- Turns a robot's forearm through a push rod.
- Datum: shoulder axis and the reducer's output face; "inward" is towards the robot's middle.
- Reducer: 286 mm output disc, six M18 bolts on a 220 mm circle, one 20 mm clocking pin. Old grease leaves it 115 mm from the axis. The turret's cheek is 10 mm outward.
- Crank pin: 430 mm from the axis, 88 mm spigot, seated from outside in a face 35 mm inward. Six M12 screws and two 12 mm spring pins hold it, 45° apart on a 62 mm circle, with the spring pins square to the arm. The lower arm passes 85 mm inward.
- Buffers: 90 mm across, 230 mm below the axis, 40 mm inward, faces 117 mm ahead and 73 mm behind. The crank swings from 86° to 201°, counted up from level forward, and meets them 1° later.
- Gauge pin: 12 mm, through the turret's cheek 238 mm from the axis at 207°. It enters the crank when that stands at 161°.
- Loads: 10.4 kN m; rod 57 kN at 25° to the crank, 5 mm inward; buffer blow 140 kN; 60 kN from a crush pad on the flank, 405 mm out.
- 300 a year.

Hub, arm and two buffer ears lie in different planes, and 300 a year pays for a pattern. So it is one sand casting in ductile iron, milled from both sides.

The hub takes the output disc in a 6 mm recess. Behind it a 48 mm plate holds the six M18 threads: at about 150 kN each, friction carries 6 × 150 × 0.15 × 0.11 = 15 kN m. The drill points reach 43.8 mm deep, which leaves 4.2 mm under them. A 45 mm plate would leave 1.2 mm, which a sand casting's scatter can use up, and a hole that breaks through leaks grease. So the core's 248 mm step ends level with the pocket's floor. A drilled way leads old grease to a plug in the hub's rim.

The arm must fit between pin face and lower arm, so it is about 42 mm thick and tapers from R160 to R85. The rod pulls 52 mm outside its plane, which causes most of the 70 MPa at the cored 60 mm window.

The ears are 76 mm wide to cover most of a buffer, and are angled to meet them 1° past each end. The pin's seat is 8 mm deep.

The model, in build123d:

```python
"""Crank. x runs from the shoulder axis to the crank pin; z runs inward from the output face at -140 to the robot's middle at 0."""

import math
from collections import namedtuple
from functools import cache
from build123d import *

def polar(radius, angle, centre=(0, 0)):
    return (centre[0] + radius * math.cos(math.radians(angle)), centre[1] + radius * math.sin(math.radians(angle)))


def bolt_circle(diameter, count, start=0, centre=(0, 0)):
    return [polar(diameter / 2, start + 360 * k / count, centre) for k in range(count)]


SHOULDER = (330, 935)  # from the waist axis and the top of the turntable bearing
CRANK = 430
TAIL_ANGLE = 186  # the tail droops a little from the forearm's line
FOREARM_RANGE = (-100, 15)
OVERRUN = 1  # degrees from the end of a range to the buffer
FOREARM_ZERO = -25
ZERO_PIN = 12
DRAFT, BOSS_DRAFT, STOCK, SPOT_FACE, PRINT = 1, 3, 4, 2, 40  # castings: draft, machining stock, length of a core print
LEAD_IN, DRILL_POINT, JIG_POINT, LONG_BORE = 0.8, 140, 118, 100  # a long bore is opened and chamfered from both ends
Metric = namedtuple("Metric", "pitch clear head key")
METRIC = {3: Metric(0.5, 3.4, 5.5, 2.5), 4: Metric(0.7, 4.5, 7, 3), 5: Metric(0.8, 5.5, 8.5, 4), 6: Metric(1, 6.6, 10, 5),
          8: Metric(1.25, 9, 13, 6), 10: Metric(1.5, 11, 16, 8), 12: Metric(1.75, 13.5, 18, 10), 16: Metric(2, 17.5, 24, 14),
          18: Metric(2.5, 20, 27, 14), 20: Metric(2.5, 22, 30, 17)}  # ISO 4762 and ISO 273
CENTRE = [(0, 0)]
Reducer = namedtuple("Reducer", "out pilot rim circle count screw nose flange end plate rear sink bearing pin_circle pin throw "
                                "cam journal eye module planet teeth bolt bolt_circle spread post cord motor dowel")
BIG = Reducer(out=286, pilot=328, rim=370, circle=345, count=24, screw=12, nose=12, flange=(52, 90), end=104, plate=40, rear=78,
              sink=88, bearing=(312, 16), pin_circle=300, pin=10, throw=2.5, cam=56, journal=40, eye=64, module=1.75, planet=66,
              teeth=(4, 18), bolt=18, bolt_circle=220, spread=10, post=32, cord=2.5, motor=140, dowel=polar(120, 202))
HUB_RECESS, DRAIN_AT, DRAIN_BELOW, DRAIN_PLUG = 6, 115, 16, (10, 10)  # old grease leaves under a planet gear, at the far end from the nipple
DRIVE_PIN = (20, 45, 4, 3.2)
CRANK_DOWEL = (12, 24, 2.5, 2.2)
OUTPUT_FACE = 140  # of each shoulder reducer, from the middle
BLOCK = (70, 100, 250)
BLOCK_AT = (352, -24)
BUFFER_D = 90
BUFFER_H = 60
BUFFER_BELOW = 230
EAR_W = 76
EAR_T = 42
CRANK_EAR_ROOTS = (86, 100)
ZERO_HOLE = (238, -153)  # in cheeks and rear ears: its distance and direction from the shoulder
ARM_HUB_R = 160
HUB_BOSS_D, HUB_PLATE, HUB_CAP = 302, 48, (72, 9)
CRANK_SIDES, CRANK_END_R, CRANK_SPIGOT, CRANK_PIN_SEAT = (-105, -62), 85, 88, 8
CRANK_MIDDLE, CRANK_EARS = -95, -100  # the parting, and the middle of the ears
CRANK_WINDOW, CRANK_WINDOW_D, CRANK_POCKET_D = (225, 45), 60, 268
DRAIN_RECESS = (14, 32)  # through the root of the rear ear to the drain plug: diameter and depth
PIN_BOLTS = [polar(31, angle) for angle in (0, 45, 135, 180, 225, 315)]
PIN_DOWELS = bolt_circle(62, 2, 90)
WAYS = {"+X": (1, 0, 0), "-X": (-1, 0, 0), "+Y": (0, 1, 0), "-Y": (0, -1, 0), "+Z": (0, 0, 1), "-Z": (0, 0, -1)}


def rounded(*points):
    """The corner circles of a polygon of (x, y, radius), anticlockwise; a hollow corner's radius comes out negative."""
    circles = []
    for before, (x, y, radius), after in zip(points[-1:] + points[:-1], points, points[1:] + points[:1]):
        back, on = (Vector(p[0] - x, p[1] - y).normalized() for p in (before, after))
        centre = Vector(x, y) + (back + on) * (radius / abs(on.cross(back).Z))
        circles.append((centre.X, centre.Y, math.copysign(radius, on.cross(back).Z)))
    return circles


def outline(circles, inset=0):
    """The sketch that a belt encloses when it runs anticlockwise round circles (x, y, radius)."""
    circles = [(Vector(x, y), radius - inset) for x, y, radius in circles]
    with BuildSketch() as sketch:
        if len(circles) == 1:
            with Locations(circles[0][0]):
                Circle(circles[0][1])
        else:
            runs = []
            for (a, ra), (b, rb) in zip(circles, circles[1:] + circles[:1]):
                out = (b - a).normalized().rotate(Axis.Z, -math.degrees(math.acos((ra - rb) / (b - a).length)))
                runs.append((a + out * ra, b + out * rb))
            with BuildLine():
                for (start, end), (onward, _) in zip(runs, runs[1:] + runs[:1]):
                    Line(start, end)
                    TangentArc(end, onward, tangent=end - start)
            make_face()
    return sketch.sketch


def slab(circles, parting, faces, edge=0, inset=0):
    """A cast body: an outline drawn with draft from the parting to each of its faces, whose edges are rounded.

    The fillets that a pattern maker lays where two bodies meet are left out."""
    with BuildPart() as body:
        for z in faces:
            with BuildSketch(Plane.XY.offset(parting)) as section:
                add(outline(circles, inset))
            face = section.sketch.face()
            extrude(face if z > parting else -face, abs(z - parting), taper=DRAFT)
        if edge:
            fillet([e for z in faces for e in body.edges().filter_by_position(Axis.Z, z - 0.01, z + 0.01)], edge)
    return body.part


def spun(*points):
    """A solid of revolution about z through points (radius, z)."""
    with BuildPart() as body:
        with BuildSketch(Plane.XZ):
            with BuildLine():
                Polyline(*points, close=True)
            make_face()
        revolve(axis=Axis.Z)
    return body.part


def boss(spot, d, root, face, stock=STOCK, mode=Mode.ADD):
    """A round cast boss or pocket of diameter d at its face, with draft and machining stock."""
    tip = face + math.copysign(stock, face - root)
    with Locations(spot):
        add(spun((0, root), (d / 2 + abs(tip - root) * math.tan(math.radians(BOSS_DRAFT)), root), (d / 2, tip), (0, tip)), mode=mode)


def cored(spot, start, *steps):
    """A core through a casting along z, in steps (diameter, up to z), with a tapered print at each end."""
    points, z = [(0, start - PRINT), (steps[0][0] / 2 - 3, start - PRINT)], start
    for d, end in steps:
        points += [(d / 2, z), (d / 2, end)]
        z = end
    with Locations(spot):
        add(spun(*points, (steps[-1][0] / 2 - 3, z + PRINT), (0, z + PRINT)))


Cut = namedtuple("Cut", "kind name side points d depth rough through head point reach", defaults=(0, False, None, DRILL_POINT, 0))


def cut(kind, name, side, level, spots, d, depth, **more):
    """A machined feature on the face that looks toward side at that level; spots are given on the other two axes.

    face: takes depth off above the level.   seat: a bore that fits, with its lead-in.   bore: one that only clears.
    groove: for a circlip.   drill, tap, ream: holes; head is the diameter and depth of a screw's counterbore.
    rough is the hole that is there before; reach is how far a tapped hole runs on as a passage."""
    k = "XYZ".index(side[1])
    return Cut(kind, name, side, [(*spot[:k], level, *spot[k:]) for spot in spots], d, depth, **more)


def face(name, side, level, spots, d, rough=0, depth=STOCK):
    return cut("face", name, side, level, spots, d, depth, rough=rough)


def seat(name, side, level, spots, d, depth, rough=0, through=False):
    return cut("seat", name, side, level, spots, d, depth, rough=rough, through=through)


def bore(name, side, level, spots, d, depth, rough=0, through=False):
    return cut("bore", name, side, level, spots, d, depth, rough=rough, through=through)


def clear(name, side, level, spots, size, depth, head=None):
    return cut("drill", name, side, level, spots, METRIC[size].clear, depth, through=True, head=head and (METRIC[size].head + 2, head))


def tapped(name, side, level, spots, size, depth, **more):
    return cut("tap", name, side, level, spots, size, depth, **more)


def pin_holes(name, side, level, spots, pin, **more):
    """Drilled holes for one half of a spring pin."""
    return cut("drill", name, side, level, spots, pin[0], pin[1] / 2 + 0.5, **more)


def reamed(name, side, level, spots, d, depth, **more):
    return cut("ream", name, side, level, spots, d, depth, **more)


def pilot_hole(hole):
    """Diameter and full depth of the drill that goes before a tap or reamer."""
    if hole.kind == "tap":
        return hole.d - METRIC[hole.d].pitch, max(hole.depth + 2 * METRIC[hole.d].pitch, hole.reach)
    return (hole.d - 0.2, hole.depth + (0 if hole.point == JIG_POINT else 0.6)) if hole.kind == "ream" else (hole.d, hole.depth)


def machine(cuts):
    """Takes faces, seats and holes out of the part that is being built."""
    for c in cuts:
        r, floor = c.d / 2, -c.depth - c.through
        if c.kind == "face":
            section = [(0, c.depth + 1), (r, c.depth + 1), (r, 0), (0, 0)]
        elif c.kind == "seat":
            far_end = [(r, LEAD_IN - c.depth), (r + LEAD_IN, -c.depth), (r + LEAD_IN, floor)] if c.depth > LONG_BORE else [(r, floor)]
            section = [(0, 0), (r + LEAD_IN, 0), (r, -LEAD_IN), *far_end, (0, floor)]
        elif c.head:
            section = [(0, 0), (c.head[0] / 2, 0), (c.head[0] / 2, -c.head[1]), (r, -c.head[1]), (r, floor), (0, floor)]
        elif c.through or c.kind in ("bore", "groove"):
            section = [(0, 0), (r, 0), (r, floor), (0, floor)]
        else:
            d, depth = pilot_hole(c)
            point = d / 2 / math.tan(math.radians(c.point / 2))
            section = dict.fromkeys([(0, 0), (r, 0), (r, floor), (d / 2, floor), (d / 2, -depth), (0, -depth - point)])
        with Locations(*[Plane(p, z_dir=WAYS[c.side]) for p in c.points]):
            add(spun(*section), mode=Mode.SUBTRACT)


def around(spots, *centres):
    return [(cx + x, cy + y) for cx, cy in centres for x, y in spots]


def turned_by(angle, spots):
    return [tuple(Vector(spot).rotate(Axis.Z, angle))[:2] for spot in spots]


def output_bolts(reducer):
    """Two bolts in each of the carrier's three posts."""
    return [polar(reducer.bolt_circle / 2, post + side * reducer.spread) for post in (60, 180, 300) for side in (-1, 1)]


HUB_FACE = OUTPUT_FACE + HUB_RECESS


def hub_cuts(side):
    """Where a link sits on its reducer."""
    way = WAYS[side][2]
    return [face("hub", side, way * HUB_FACE, CENTRE, HUB_BOSS_D + 10, rough=HUB_CAP[0] - 2 * STOCK),
            seat("reducer seat", side, way * HUB_FACE, CENTRE, BIG.out, HUB_RECESS, rough=HUB_CAP[0] - 2 * STOCK),
            seat("sealing cap", side, way * OUTPUT_FACE, CENTRE, HUB_CAP[0], HUB_CAP[1] + 3, rough=HUB_CAP[0] - 2 * STOCK),
            tapped("reducer bolts", side, way * OUTPUT_FACE, output_bolts(BIG), BIG.bolt, 36),
            pin_holes("drive pin", side, way * OUTPUT_FACE, [(BIG.dowel[0], way * BIG.dowel[1])], DRIVE_PIN, point=JIG_POINT),
            cut("drill", "grease way", side, way * OUTPUT_FACE, [(DRAIN_AT, 0)], 8, DRAIN_BELOW + 2, point=JIG_POINT),
            tapped("drain port", "+X", HUB_BOSS_D / 2 + 2, [(0, way * (OUTPUT_FACE - DRAIN_BELOW))], DRAIN_PLUG[0], 14, reach=HUB_BOSS_D / 2 - DRAIN_AT + 4, point=JIG_POINT)]


def ear_outline(way, limit, root):
    """An ear on a hub, ahead of the block or behind it, which meets its buffer just past that end of the range."""
    near, tip = way * (BLOCK_AT[0] - SHOULDER[0]) + BLOCK[0] / 2 + BUFFER_H, -BUFFER_BELOW - BUFFER_D / 2
    ear = [(near, -70, 10), (near, tip, 10), (near + EAR_T, tip, 25), (near + root, -70, 60), (ARM_HUB_R - 40, 40, 10)]
    return rounded(*[(*turned_by(way * OVERRUN - limit, [(way * x, y)])[0], r) for x, y, r in ear][::way])


def stop_ears(parting, middle, limits, depths):
    for way, limit, root in zip((1, -1), limits, depths):
        add(slab(ear_outline(way, limit, root), parting, (middle - EAR_W / 2, middle + EAR_W / 2), edge=5))


def zero_hole(side, middle, angle):
    """The hole in the rear ear that lines up with the cheek's when the link stands at that angle."""
    return reamed("zero pin", side, middle + WAYS[side][2] * EAR_W / 2, [polar(ZERO_HOLE[0], ZERO_HOLE[1] - angle)], ZERO_PIN, 20, point=JIG_POINT)


CRANK_END = (CRANK, 0)
CRANK_OUTLINE = [(0, 0, ARM_HUB_R), (*CRANK_END, CRANK_END_R)]
CRANK_PAD = CRANK_SIDES[1] - SPOT_FACE
CRANK_CUTS = [
    cut("drill", "drain recess", "+X", HUB_BOSS_D / 2 + 2 + DRAIN_RECESS[1], [(0, DRAIN_BELOW - OUTPUT_FACE)], *DRAIN_RECESS, point=JIG_POINT),
    *hub_cuts("-Z"),
    face("pin boss", "-Z", CRANK_SIDES[0], [CRANK_END], 140),
    seat("pin seat", "-Z", CRANK_SIDES[0], [CRANK_END], CRANK_SPIGOT, CRANK_PIN_SEAT),
    bore("screw pad", "+Z", CRANK_SIDES[1], [CRANK_END], 90, SPOT_FACE),
    clear("pin screws", "+Z", CRANK_PAD, around(PIN_BOLTS, CRANK_END), 12, CRANK_PAD - CRANK_SIDES[0] - CRANK_PIN_SEAT),
    pin_holes("pin dowels", "-Z", CRANK_SIDES[0] + CRANK_PIN_SEAT, around(PIN_DOWELS, CRANK_END), CRANK_DOWEL),
    zero_hole("-Z", CRANK_EARS, FOREARM_ZERO + TAIL_ANGLE)]


@cache
def crank_skin():
    with BuildPart() as skin:
        add(slab(CRANK_OUTLINE, CRANK_MIDDLE, (CRANK_SIDES[0] + 1, CRANK_SIDES[1]), edge=6))
        boss((0, 0), HUB_BOSS_D, CRANK_MIDDLE, -HUB_FACE)
        boss(CRANK_END, 130, CRANK_MIDDLE, CRANK_SIDES[0])
        stop_ears(CRANK_MIDDLE, CRANK_EARS, [TAIL_ANGLE + limit for limit in FOREARM_RANGE], CRANK_EAR_ROOTS)
    return skin.part


@cache
def crank_core():
    with BuildPart() as core:
        add(slab([(0, 0, CRANK_POCKET_D / 2)], CRANK_SIDES[1], [HUB_PLATE - OUTPUT_FACE], edge=8))
        cored((0, 0), -HUB_FACE - STOCK, (HUB_CAP[0] - 2 * STOCK, HUB_PLATE - OUTPUT_FACE), (CRANK_POCKET_D - 20, CRANK_SIDES[1]))  # level with the pocket's floor
        cored(CRANK_WINDOW, CRANK_SIDES[0] + 1, (CRANK_WINDOW_D, CRANK_SIDES[1]))
    return core.part


with BuildPart() as crank:
    add(crank_skin())
    add(crank_core(), mode=Mode.SUBTRACT)
    machine(CRANK_CUTS)

result = crank.part
```
